Twelve of these are needed a year, to join the tail of a small servo to a flat seat in a robot's shoulders and head. Distances run from the servo's output axis toward its tail: the case ends at 38.6 mm and the seat lies at 43.2 mm, with four M2.5 threads at ±4.5 mm across the case's width and ±7.5 mm along the output axis. Across the case's width the seat measures 41.1 mm at the shoulders; in the head it reaches 18.4 mm to one side of the middle and 14 mm to the other, where the last 6 mm belong to a separate lid. The case is 35.6 mm wide and 29 mm over its two flanges, each of which has M2.5 nuts at 23.3 mm (±15 mm across) and at 35.8 mm (±8.5 mm across); between them, covers up to 22 mm wide stand proud as far as 32.5 mm. The servo peaks at 2.3 N m about its output axis.

The saddle has to grip two flanges and step round the covers between them. A U of 1.5 mm 5052-H32, laser-cut, folded and anodised, does both.

It is 29.1 mm wide inside, 0.1 mm over the flanges. Each leg has a window 22.8 mm wide that clears the cover by 0.4 mm a side and leaves two ears, 6.6 mm wide, up to the outer nuts. The inner pair of screws, used only at the shoulders, goes through the solid part below the window.

The inside of the base lies 41.7 mm from the axis. That leaves 3.1 mm behind the case, enough for the 2.5 mm heads of the seat screws.

The base is 36 mm wide, because the servo's torque tries to rock it about one edge. With two screws 13.5 mm and two 22.5 mm from that edge, the far pair pulls about 38 N each. That holds at the shoulders. In the head the base overhangs the seat on the lid's side; if the lid gives, the base rocks about the housing's edge, 3.5 mm and 12.5 mm from the screws, and the far pair pulls about 85 N each. The head's threads are inserts, 3.5 mm wide and 4 mm long, in PA12: that pull puts 85 / (π × 3.5 × 4) = 1.9 MPa of shear on the plastic round each, which bears 20 MPa or more, and only 25 MPa in an M2.5 screw.

CAD program (FreeCAD, mm):

```python
"""Tail saddle. Caps the tail of a small servo: under each shoulder, and under the head."""

import FreeCAD as App
import Part
from FreeCAD import Vector

THIN = 1.5
PLAY = 0.05  # between a fork or saddle and each face that it spans; its legs spring by the scatter of the bends
CLEAR = {2: 2.2, 2.5: 2.7, 3: 3.4, 4: 4.5}  # clearance holes by thread
ROOM = 0.4  # round the horn and the raised covers of a servo
SMALL = dict(flange=14.5, horn=22, row=15, stations=(6.3, 23.3), end=35.8, end_row=8.5, cover_end=32.5)
CASE_M = 2.5  # the nuts in the case flanges
TAIL_SEAT, TAIL_HALF = 41.7, 18  # from a small servo's axis to the inside of its tail saddle, and half the saddle's width
TAIL_BOLTS = [(x, y) for x in (-4.5, 4.5) for y in (-7.5, 7.5)]
X = Vector(1, 0, 0)
Y = Vector(0, 1, 0)


def block(half_x, half_y, z0, z1):
    """A box centred on the z axis, between two heights."""
    return Part.makeBox(2 * half_x, 2 * half_y, z1 - z0, Vector(-half_x, -half_y, z0))


def round_along(shape, axis, z, radius):
    """Rounds the edges of a centred block that run along axis (X or Y) at height z."""
    edges = [e for e in shape.Edges
             if abs(e.CenterOfMass.dot(axis)) < 1e-5 and abs(e.CenterOfMass.z - z) < 1e-5]
    return shape.makeFillet(radius, edges)


def side_bolts(size, rows=(-1, 1), first=0):
    return [(x, row * size["row"]) for x in size["stations"][first:] for row in rows]


def end_bolts(size, rows=(-1, 1)):
    return [(size["end"], row * size["end_row"]) for row in rows]


def channel(inside, t, half, height, corner=2):
    """A U along x: the inside of its base lies on z = 0, and its legs rise at y = +-inside / 2."""
    outer = block(half, inside / 2 + t, -t, height)
    outer = round_along(outer, X, -t, 2 * t)
    outer = round_along(outer, Y, height, corner)
    inner = round_along(block(half + 1, inside / 2, 0, height + 1), X, 0, t)
    return outer.cut(inner)


def grip(size):
    return 2 * (size["flange"] + PLAY)


saddle = channel(grip(SMALL), THIN, TAIL_HALF, TAIL_SEAT - SMALL["stations"][1] + 3)

reach = grip(SMALL) / 2 + THIN + 1  # past the outside of the legs
window = SMALL["horn"] / 2 + ROOM
window_z = TAIL_SEAT - SMALL["cover_end"] - ROOM
cutters = [round_along(block(window, reach, window_z, TAIL_SEAT), Y, window_z, 2)]
for x, y in side_bolts(SMALL, first=1) + end_bolts(SMALL):
    cutters.append(Part.makeCylinder(CLEAR[CASE_M] / 2, 2 * reach, Vector(y, -reach, TAIL_SEAT - x), Y))
for x, y in TAIL_BOLTS:
    cutters.append(Part.makeCylinder(CLEAR[2.5] / 2, THIN + 2, Vector(x, y, -THIN - 1)))

for cutter in cutters:
    saddle = saddle.cut(cutter)

result = saddle.removeSplitter()
Part.show(result)
```
